When a cleaning robot docks, it pumps up to 35 litres of dirty water into the dock, whose own pump sends it on to the building's drain. A tank in the dock's foot takes the water between the two pumps. 1,200 a year.

Datum: middle of the tank's lower front edge; y to the rear, z up, in mm.
- It rests on a steel floor and slides out to the front, through an opening 530 wide and 193 high with upper corners of 25 radius.
- An open duct, 131 wide, ends above it at y 80, z 210, and pours rearward.
- The pump's hose joins straight from behind at x 60, z 91. Inside the tank a dip hose leads from there down to y 105, z 18. A level sensor goes beside it at x 120, z 150. Both have 20 mm spigots that are spin-welded in. Free depth: 250.
- Hold at least half of the robot's water.
- Dirt, detergent, no pressure.

The tank is a closed hollow body with no pressure, and its fittings are spin-welded, which asks for a weldable plastic. I mould it rotationally in HDPE. One simple mould gives the whole body without a seam, and detergent doesn't attack it.

It fills the opening: 524 mm wide, 190 mm high and 240 mm deep, so 3 mm stay free at each side and above. The upper corners have a 22 mm radius to follow the opening's. With 4 mm walls it holds nearly 22 litres, more than half of the robot's 35 but not all, so the dock's pump has to run while the robot empties. The dip hose leaves some 2 litres at the bottom, so about 20 are free for the next robot, still more than half.

The inlet is a 140 mm hole in the top, centred at y 92. Where the duct ends, the hole is still 138 mm wide, more than the duct's 131, and most of it lies behind that edge, where the water lands. The two 20 mm holes are in the rear wall, so the tank comes out forward once the hose and the sensor's lead are off. All three are cut in a jig after moulding.

CAD program (build123d, mm):

```python
"""Transfer tank."""

from math import acos, sin, tan
from build123d import *

Y = Vector(0, 1, 0)
Z = Vector(0, 0, 1)
ADD = Mode.ADD
CUT = Mode.SUBTRACT


def at(point, way=Z, x_dir=None):
    """A place whose z points along way; for a hole, out of the wall."""
    return Plane(point, x_dir=x_dir, z_dir=way).location


def corner(before, here, after, r):
    """Start, middle and end of the arc that rounds a corner."""
    a, b = (before - here).normalized(), (after - here).normalized()
    half = acos(a.dot(b)) / 2
    return here + a * (r / tan(half)), here + (a + b).normalized() * (r / sin(half) - r), here + b * (r / tan(half))


def outline(corners, grow=0.0):
    """The face inside corners (u, v, radius), with every side moved out by grow."""
    points = [Vector(c[0], c[1]) for c in corners]
    turn = 1 if sum(a.cross(b).Z for a, b in zip(points, points[1:] + points[:1])) > 0 else -1
    moved, radii = [], []
    for before, here, after, c in zip(points[-1:] + points, points, points[1:] + points[:1], corners):
        m, n = ((q - p).normalized().cross(Z) * turn for p, q in ((before, here), (here, after)))
        moved.append(here + (m + n) * (grow / (1 + m.dot(n))))
        radii.append(max(c[2] + (grow if m.cross(n).Z * turn > 0 else -grow), 0.5) if len(c) > 2 and c[2] else 0)
    arcs = [corner(a, b, c, r) if r else (b, b, b) for a, b, c, r in zip(moved[-1:] + moved, moved, moved[1:] + moved[:1], radii)]
    edges = []
    for arc, following, r in zip(arcs, arcs[1:] + arcs[:1], radii):
        edges += [Edge.make_three_point_arc(*arc)] if r else []
        edges += [Edge.make_line(arc[2], following[0])] if (arc[2] - following[0]).length > 1e-4 else []
    return Face(Wire(edges))


def pad(plane, corners, z0, z1, mode=ADD, grow=0.0):
    extrude(plane.offset(z0) * outline(corners, grow), z1 - z0, dir=plane.z_dir, mode=mode)


def turned(profile, spots=(Location(),), mode=ADD):
    """A revolve about z of the corners (diameter, z), at each of spots."""
    solid = Solid.revolve(Plane.XZ * outline([(c[0] / 2, *c[1:]) for c in profile]), 360, Axis.Z)
    add([spot * solid for spot in spots], mode=mode)


def rod(d, z0, z1, spots=(Location(),), mode=ADD, d1=None):
    turned([(0, z0), (d, z0), (d1 or d, z1), (0, z1)], spots, mode)


def holes(spots, d, depth, start=0):
    rod(d, -depth, -start, spots, CUT)


HEM_Z = 210
DRAIN_Z = 305
BASE_T = 4
BASE_TOP = HEM_Z + BASE_T
DRAWER = (524, 240, 190)
FITTING_HOLE = 20
DRAIN_PUMP_H = DRAIN_Z - BASE_TOP
DRAWER_WALL = 4
DRAWER_PORTS = [(at((0, 92, DRAWER[2])), 140), (at((60, DRAWER[1], DRAIN_PUMP_H), Y), FITTING_HOLE), (at((120, DRAWER[1], 150), Y), FITTING_HOLE)]


def drawer_body(inset):
    with BuildPart() as body:
        pad(Plane.XZ, [(-DRAWER[0] / 2, 0, 9), (DRAWER[0] / 2, 0, 9), (DRAWER[0] / 2, DRAWER[2], 22), (-DRAWER[0] / 2, DRAWER[2], 22)], inset - DRAWER[1], -inset, grow=-inset)
        fillet(body.edges().filter_by(Plane.XZ), 7 - inset)
    return body.part


with BuildPart() as drawer:
    add(drawer_body(0))
    add(drawer_body(DRAWER_WALL), mode=CUT)
    for spot, d in DRAWER_PORTS:
        holes([spot], d, 6)

result = drawer.part
```
